This link carries a welding robot's elbow on its shoulder joint. The datum is the shoulder axis and the face of its reducer output, which looks right. That output is 150 mm across, with twelve M10 threads and an 8 mm dowel on a 120 circle. The elbow axis lies 840 mm up; its output face is 16 mm further left, 112 across, with ten M8 threads and a dowel on an 88 circle.

Stop pins with 50 mm sleeves stand 131 mm from the shoulder axis, 182° forward and 128° back from upright; one on the elbow runs at 107 mm, 104° forward from straight down. The sleeves are 24 mm long and end 3 mm left of the shoulder's output face and 1 mm right of the elbow's. Travel ends at 162° forward and 93° back, and at the elbow 80° down and 155° up from square; the link meets the sleeves just beyond. To set the zeros, 6 mm pins enter the link from the left: one 130 mm straight above the shoulder axis, with the link 7° forward, and one 102 mm from the elbow axis toward the shoulder, with the elbow square. A 33 mm cable bundle passes along it. Torque peaks at 2,450 N m, and deflection shows at the weld. 400 a year.

Deflection decides, so I take ductile iron, more than twice as stiff as aluminium, in a closed box section. Sand casting with a core gives the hollow, bowed beam with 10 mm walls. Its smallest section between the hubs has about 155 cm³; the full 2,450 N m makes 16 MPa there.

Most of the bundle runs inside, through two windows 64 by 90 mm in the outer wall. These lie near the neutral axis for fore-and-aft bending and cost little stiffness.

Each hub has a pilot for its reducer output and is open from the right, so the screws go in from outside. The metal under their heads is 23 mm thick at the shoulder and 21 at the elbow. Lugs beside the hubs meet the stop sleeves. The shoulder lug's flanks are milled 1.5 mm clear of the sleeves at the ends of travel, so a rough casting can't shorten the range. A pad inside the beam ties that lug to the hub.

The part in build123d (millimetres):

```python
"""Lower arm. J2 is the shoulder, at y = z = 0, and J3 the elbow; y points forward and z up.

x points right and counts from the robot's middle, so the shoulder's output face lies at x = 81.
"""

import math
from dataclasses import dataclass
from functools import cache
from build123d import *

ARM_L = 840  # J2 to J3
STOCK = 3  # machining stock on castings
PITCH = {3: 0.5, 4: 0.7, 5: 0.8, 6: 1, 8: 1.25, 10: 1.5, 12: 1.75}
CLEAR = {3: 3.4, 4: 4.5, 5: 5.5, 6: 6.6, 8: 9, 10: 11, 12: 13.5}
POINT = 140  # drill point
LEFT, RIGHT, BACK, FORE, DOWN, UP = (Vector(*v) for v in [(-1, 0, 0), (1, 0, 0), (0, -1, 0), (0, 1, 0), (0, 0, -1), (0, 0, 1)])


@dataclass(frozen=True)
class Servo:
    frame: float
    body: float
    brake: float
    cap: tuple
    spigot: tuple
    pcd: float
    screw: int
    flange: float
    shaft: tuple
    key: float
    chamfer: float
    plugs: tuple


MAIN_MOTOR = Servo(130, 165, 42, (92, 52), (110, 6), 145, 8, 12, (22, 55), 6, 14, ((32, 135), (26, 118)))
J3_MOTOR = Servo(90, 126, 34, (82, 20), (80, 4), 100, 6, 9, (16, 42), 5, 11, ((22, 64), (15, 58)))


@dataclass(frozen=True)
class Cycloid:
    flange: tuple
    case_bolts: tuple
    body: tuple
    output: tuple
    output_bolts: tuple
    pilot: float
    motor_at: float
    motor: Servo


MAIN_GEAR = Cycloid((208, 13), (192, 16, 8), (176, 44), (150, 27), (120, 12, 10), 4, 79, MAIN_MOTOR)
J3_GEAR = Cycloid((159, 11), (146, 12, 6), (130, 38), (112, 23), (88, 10, 8), 3, 67, J3_MOTOR)
DOWEL_D, DOWEL_L = 8, 20
DOWEL_PLAY = 0.1  # the arm slips over dowels that are pressed into the reducer outputs
HUB_RECESS, HUB_SEAL = (56, 12), 60  # grease that has passed a reducer gathers in a recess of the link, inside an O-ring, and leaves by a plug
O_RING_CORD = 2
O_RING_GAP = 1.5
STOP_D = 36
STOP_L = 26
STOP_SLEEVE = (35, 50, 24)
ZERO_PIN = 6
EARTH_SEAT = (22, 1.5)  # a bare spot face under each earth lug
J2_SEAT = 54
J2_MARK_R = 130
J2_ZERO = 7
J2_TRAVEL = (155, -100)  # its two ends, forward from the zero marks
J2_STOP_R, J2_STOP_ANGLES = 131, (182, -128.2)  # forward from upright
J2_HUB_R, J3_HUB_R, ARM_WALL = 112, 86, 10
ARM_BACK = [(-112, 0), (-120, 150), (-119, 290), (-118, 420), (-112, 560), (-96, 700), (-86, ARM_L)]
ARM_FRONT = [(112, 0), (75, 125), (53, 265), (43, 400), (48, 525), (66, 660), (86, ARM_L)]
ARM_INNER = [(84, -120), (84, 0), (95, 140), (108, 275), (115, 410), (112, 530), (102, 640), (84, 745), (72, ARM_L), (70, 935)]
ARM_OUTER = [(122, -120), (132, 0), (165, 150), (199, 290), (208, 400), (205, 490), (192, 585), (159, 700), (122, ARM_L), (112, 935)]
J3_SEAT = 42
J2_OUTPUT, J3_OUTPUT = J2_SEAT + MAIN_GEAR.output[1], J3_SEAT + J3_GEAR.output[1]
J2_GRIP, J3_GRIP = 23, 21  # the hubs' thickness under the screws
HUB_PORTS = (38, 4)  # plugged grease outlets
ARM_LUG, ARM_LUG_X = [(-50.5, 102, 3), (20, 118, 3), (16, 150, 4), (-46, 142, 4)], 58
LUG_ROOM = 1.5  # the lug's flanks are milled so far clear of the stop sleeves at the ends of J2's travel
J3_LUG, J3_LUG_X, J3_LUG_ANGLES, J3_MARK_R = (15, 86, 112), 46, (0, -77), 102  # half width, from and to radius
ARM_WINDOWS = [(-22, 175, 265), (-10, 625, 715)]  # y, from and to z: the harness goes in and out
ARM_CLIPS = [(211, -88, 330), (194, -88, 620)]  # tapped bosses for the hose that brings the wire from the user's reel
HARNESS_CLIPS = [(168, 4, 150), (154, 16, 732)]
WELD_CLIPS = [(211, 20, 330), (211, 20, 480)]
ARM_PADS = [(211, -70, 480), *WELD_CLIPS]  # the casting lies on these while it is machined
ARM_ROOM, ARM_DRAIN, ARM_EARTH = (100, ARM_L - 48), (155, -60, 107), (196, 30, 240)
J3_COLLAR_D = 160  # the room's upper end follows the J3 hub round this collar, which keeps the wall even
LUG_PAD, LUG_PAD_Y = [(95, 90), (122, 90), (122, 116, 20), (99, 156), (95, 130)], (-48, 18)  # (x, z), from and to y: inside the beam, it ties the J2 lug to the hub and feeds it


def side(x):
    """Sketch plane for (y, z)."""
    return Plane.YZ.offset(x)


def across(y):
    """Sketch plane for (x, z)."""
    return Plane.XZ.offset(-y)


def facing(at, out):
    return Plane(origin=at, x_dir=FORE if abs(out.X) > 0.9 else RIGHT, z_dir=out)


def round_about(at, out, pcd, angles):
    return [facing(at, out).from_local_coords(Vector(pcd / 2, 0).rotate(Axis.Z, angle)) for angle in angles]


def ring(at, out, pcd, count, start=0):
    """The points of a bolt circle."""
    return round_about(at, out, pcd, [start + 360 * k / count for k in range(count)])


def outline(plane, corners):
    """A face through corners (u, v) or (u, v, radius)."""
    spots, turns = [Vector(*c[:2]) for c in corners], []
    for k, (corner, p) in enumerate(zip(corners, spots)):
        a, b = (spots[k - 1] - p).normalized(), (spots[(k + 1) % len(spots)] - p).normalized()
        half, r = math.radians(a.get_angle(b)) / 2, corner[2] if len(corner) > 2 else 0
        turns.append((p + a * (r / math.tan(half)), p + (a + b).normalized() * (r / math.sin(half) - r), p + b * (r / math.tan(half))) if r else (p,))
    edges = []
    for turn, after in zip(turns, turns[1:] + turns[:1]):
        edges += [Edge.make_three_point_arc(*turn)] if len(turn) > 1 else []
        edges += [Edge.make_line(turn[-1], after[0])] if (turn[-1] - after[0]).length > 1e-6 else []
    return plane * Face(Wire(edges))


def oblong(u0, u1, v0, v1, r=0):
    return [(u0, v0, r), (u1, v0, r), (u1, v1, r), (u0, v1, r)]


def prism(face, way, length, edge=0):
    """A face drawn out along way, with the far edges rounded."""
    solid = Solid.extrude(face, way * length)
    return solid.fillet(edge, solid.faces().sort_by(Axis((0, 0, 0), way))[-1].edges()) if edge else solid


def rod(at, way, d, length, edge=0):
    return prism(Face(Wire.make_circle(d / 2, facing(at, way))), way, length, edge)


def block(x0, x1, y0, y1, z0, z1, edge=0):
    box = Solid.make_box(x1 - x0, y1 - y0, z1 - z0, Plane((x0, y0, z0)))
    return box.fillet(edge, box.edges()) if edge else box


def turned(profile, at=(0, 0, 0), way=UP):
    """A profile of (diameter, height) or (diameter, height, corner radius), revolved."""
    return facing(at, way) * Solid.revolve(outline(Plane.XZ, [(p[0] / 2, *p[1:]) for p in profile]), 360, Axis.Z)


def blend(builder, solid, radius):
    """Joins a boss to a casting with a fillet all round the seam."""
    before = builder.part
    add(solid)
    fillet(new_edges(before, solid, combined=builder.part), radius)


@dataclass
class Seat:
    """A round recess; `free` is the diameter that is open already, `island` what stays in a groove, `fit` an H7 bore."""
    name: str
    at: tuple
    out: Vector
    d: float
    depth: float
    free: float = 0
    over: float = 0
    fit: bool = False
    lead: float = 0
    island: float = 0

    @property
    def inner(self):
        return self.island if self.depth else self.free - 2

    def solids(self):
        mouth = [(self.d, -self.lead), (self.d + 2 * self.lead, 0)] if self.lead else [(self.d, self.over)]
        return [turned([(self.inner, -self.depth), (self.d, -self.depth), *mouth, (self.inner, self.over)], self.at, self.out)]


@dataclass
class Holes:
    """Holes of one kind: drill, tap (d is the thread), ream, or flat (a counterbore). `depth` is that of the full size."""
    name: str
    at: list
    out: Vector
    kind: str
    d: float
    depth: float
    over: float = 0

    @property
    def drill(self):
        return round(self.d - PITCH[self.d] + 0.01, 1) if self.kind == "tap" else round(self.d - 0.2, 1) if self.kind == "ream" else self.d

    @property
    def drilled(self):
        return self.depth + (2 * PITCH[self.d] if self.kind == "tap" else 1 if self.kind == "ream" else 0)

    @property
    def tip(self):
        return self.drilled + (0 if self.kind == "flat" else self.drill / 2 / math.tan(math.radians(POINT / 2)))

    def solids(self):
        step = [(self.drill, -self.depth), (self.d, -self.depth)] if self.drill < self.d else []
        return [turned([(0, -self.tip), (self.drill, -self.drilled), *step, (self.d, self.over), (0, self.over)], p, self.out) for p in self.at]


def machine(cuts):
    """Takes the features off the piece that is being built."""
    for cut in cuts:
        add(cut.solids(), mode=Mode.SUBTRACT, clean=False)


def output_points(gear, at, out):
    """Screws and dowel on a reducer's output face."""
    pcd, count, _ = gear.output_bolts
    return ring(at, out, pcd, count, 180 / count), ring(at, out, pcd, 1)


def output_seat(gear, at, out, grip):
    """The link's side: a pilot for the output, whose face lies at `at` and looks against `out`."""
    at, screws, dowel = Vector(at), *output_points(gear, at, out)
    return [
        Seat("output pilot", at + out * gear.pilot, out, gear.output[0], gear.pilot, free=HUB_RECESS[0], fit=True, lead=0.8),
        Seat("output O-ring", at, out, HUB_SEAL + 2 * O_RING_CORD, O_RING_GAP, free=HUB_RECESS[0]),
        Holes("output screws", screws, out, "drill", CLEAR[gear.output_bolts[2]], grip + STOCK + 1),
        Holes("dowel", dowel, out, "ream", DOWEL_D + DOWEL_PLAY, DOWEL_L / 2)]


def earth_point(at, out):
    d, depth = EARTH_SEAT
    return [Holes("earth seat", [Vector(at) + out * depth], out, "flat", d, depth, over=1), Holes("earth screw", [at], out, "tap", 4, 8)]


def earth_boss(at, out, length):
    return rod(Vector(at) + out * EARTH_SEAT[1], -out, EARTH_SEAT[0] - 2, length)


def arm_solid(wall=0):
    """The bowed beam: its side view cut by its front view."""
    with BuildSketch(side(0)) as flank:
        with BuildLine():
            back = Spline(*[(y + wall, z) for y, z in ARM_BACK], tangents=[(0, 1), (0, 1)])
            front = Spline(*[(y - wall, z) for y, z in ARM_FRONT], tangents=[(0, 1), (0, 1)])
            ThreePointArc(back @ 0, (0, wall - J2_HUB_R), front @ 0)
            ThreePointArc(back @ 1, (0, ARM_L + J3_HUB_R - wall), front @ 1)
        make_face()
    with BuildSketch(across(-150)) as front_view:
        with BuildLine():
            inner, outer = Spline(*[(x + wall, z) for x, z in ARM_INNER]), Spline(*[(x - wall, z) for x, z in ARM_OUTER])
            Line(inner @ 0, outer @ 0)
            Line(inner @ 1, outer @ 1)
        make_face()
    beam = (prism(flank.sketch.face(), RIGHT, 250) & prism(front_view.sketch.face(), FORE, 300)).solid()
    return beam.fillet(5 if wall else 7, [e for f in beam.faces().sort_by(SortBy.AREA)[-2:] for e in f.edges()])


HUBS = [(MAIN_GEAR, J2_OUTPUT, 0, J2_HUB_R, J2_GRIP), (J3_GEAR, J3_OUTPUT, ARM_L, J3_HUB_R, J3_GRIP)]


def arm_windows(to_x):
    return [prism(outline(side(128), oblong(y - 32, y + 32, z0, z1, 26)), RIGHT, to_x - 128) for y, z0, z1 in ARM_WINDOWS]


@cache
def arm_casting():
    with BuildPart() as room:
        add(arm_solid(ARM_WALL) & block(0, 250, -150, 150, *ARM_ROOM))
        add(rod((0, 0, ARM_L), RIGHT, J3_COLLAR_D, 250), mode=Mode.SUBTRACT)
        extrude(outline(across(LUG_PAD_Y[0]), LUG_PAD), LUG_PAD_Y[1] - LUG_PAD_Y[0], FORE, mode=Mode.SUBTRACT)
        add(arm_windows(218))
    with BuildPart() as arm:
        add(arm_solid())
        # the lugs are zero marks, and meet the stops
        blend(arm, prism(outline(side(105), ARM_LUG), LEFT, 105 - ARM_LUG_X, 3), 6)
        for gear, face, z, radius, grip in HUBS:
            add(rod((face - gear.pilot - STOCK, 0, z), RIGHT, 2 * radius - 18, 32))
        half, inner, outer = J3_LUG
        lug = prism(outline(side(105), oblong(-half, half, -outer, -inner, 4)), LEFT, 105 - J3_LUG_X, 3) + block(74, 105, 1 - half, half - 1, -inner - 4, 14 - inner)
        add([Pos(0, 0, ARM_L) * Rot(angle, 0, 0) * lug for angle in J3_LUG_ANGLES])
        for x, y, z in ARM_CLIPS + ARM_PADS:
            add(rod((x - 24, y, z), RIGHT, 24, 24, 4))
        add([earth_boss(ARM_EARTH, RIGHT, 16), *[rod((x - 12, y, z), RIGHT, 20, 12, 2) for x, y, z in HARNESS_CLIPS]])
        add(room.part, mode=Mode.SUBTRACT)
        for gear, face, z, radius, grip in HUBS:
            d = gear.output_bolts[0] + 3 * gear.output_bolts[2]
            add(turned([(0, grip + STOCK), (d, grip + STOCK, 4), (d + 6, 110), (0, 110)], (face, 0, z), RIGHT), mode=Mode.SUBTRACT)
            add(rod((face - 10, 0, z), RIGHT, HUB_RECESS[0], HUB_RECESS[1] + 10, 3), mode=Mode.SUBTRACT)
    return arm.part.solid()


def hub_cuts(gear, face, z, radius, grip):
    return [
        Holes("grease outlets", ring((face + grip + STOCK, 0, z), RIGHT, *HUB_PORTS, 45), RIGHT, "tap", 8, grip + STOCK - HUB_RECESS[1] + 3),
        Seat("hub face", (face - gear.pilot, 0, z), LEFT, 2 * radius - 16, 0, free=HUB_RECESS[0], over=STOCK),
        *output_seat(gear, (face, 0, z), LEFT, grip),
        Holes("screw seats", output_points(gear, (face + grip + STOCK, 0, z), LEFT)[0], RIGHT, "flat", 1.5 * gear.output_bolts[2] + 3, STOCK, over=1)]


J2_HUB_CUTS, J3_HUB_CUTS = (hub_cuts(*hub) for hub in HUBS)
STOPS_AT_LUG = [Vector(ARM_LUG_X, 0, J2_STOP_R).rotate(Axis.X, J2_ZERO + end - angle) for end, angle in zip(J2_TRAVEL, J2_STOP_ANGLES)]
ARM_CUTS = [
    *J2_HUB_CUTS, *J3_HUB_CUTS,
    *[Seat("stop flank", p, LEFT, STOP_SLEEVE[1] + 2 * LUG_ROOM, J2_SEAT + STOP_L - ARM_LUG_X, free=STOP_D, over=1) for p in STOPS_AT_LUG],
    Holes("zero marks", [Vector(ARM_LUG_X, 0, J2_MARK_R).rotate(Axis.X, J2_ZERO), (J3_LUG_X, 0, ARM_L - J3_MARK_R)], LEFT, "ream", ZERO_PIN, 12, over=1),
    Holes("clip screws", ARM_CLIPS, RIGHT, "tap", 6, 12), Holes("harness clip screws", HARNESS_CLIPS + WELD_CLIPS, RIGHT, "tap", 6, 9),
    *earth_point(ARM_EARTH, RIGHT), Holes("drain", [ARM_DRAIN], RIGHT, "drill", CLEAR[6], 15, over=1)]

with BuildPart() as arm:
    add(arm_casting())
    machine(ARM_CUTS)

result = arm.part
```
